- Anchors a stay inside a robot's hinged lid, one lug at each side. 600 a year.
- Datum: the stay's pivot axis, which runs sideways.
- The lid's top sheet, 2 mm aluminium, has its underside 13 mm above the axis. The lid's rim, also 2 mm and 25 mm high, stands upright beside the lug.
- The stay turns on a bush held by an M5 screw; the bush seats on a face 6 mm in from the rim.
- The rim's lower edge lies 12 mm below the axis and rests on a seal, which the lug must not touch.
- With the lid open, someone may lean on its free edge with 60 N. The stays act 100 mm from the hinge and the edge is 608 mm away, so the pull is 365 N, and one stay may take it all.
- The lid is coated once everything is joined.

What matters is to bring 365 N from one screw into 2 mm sheet without tearing it. I use a flat tab of 6 mm 5052, welded to the top sheet and to the rim, so that both share the pull.

It is 60 mm wide, and between its rounded corners 56 mm meet the top. Spread over that length, 365 N average only 6.5 N per millimetre of seam. From there it tapers to an 8 mm radius round the screw, which ends 4 mm above the rim's lower edge and leaves the seal alone.

The 6 mm thickness fills the space between rim and bush. It also holds seven turns of M5 thread, so no nut is needed behind it, where nobody could reach. The blank is laser-cut and tapped before welding, and the thread is plugged while the lid is coated. Being symmetrical, it fits either side of the lid.

CAD program (OpenSCAD, mm):

```openscad
// Stay lug, drawn lying flat: the stay's pivot axis is z, and the lid's top lies toward +y.

$fn = 96;

SHEET = 2;                            // the lid's top sheet
LID_TOP = 158;
STAY_PIVOT = [-196, 143];
LUG_T = 6;
LUG_W = 60;
LUG_R = 8;
TAP = 5;                              // M5, tapped right through
eps = 0.01;

module lug_blank() {
    top = LID_TOP - SHEET - STAY_PIVOT[1];
    hull() {
        circle(LUG_R);
        for (x = [LUG_W / 2 - 2, 2 - LUG_W / 2])
            translate([x, top - 2]) circle(2);
    }
}

difference() {
    linear_extrude(LUG_T) lug_blank();
    translate([0, 0, -eps]) cylinder(d = TAP, h = LUG_T + 2 * eps);
}
```
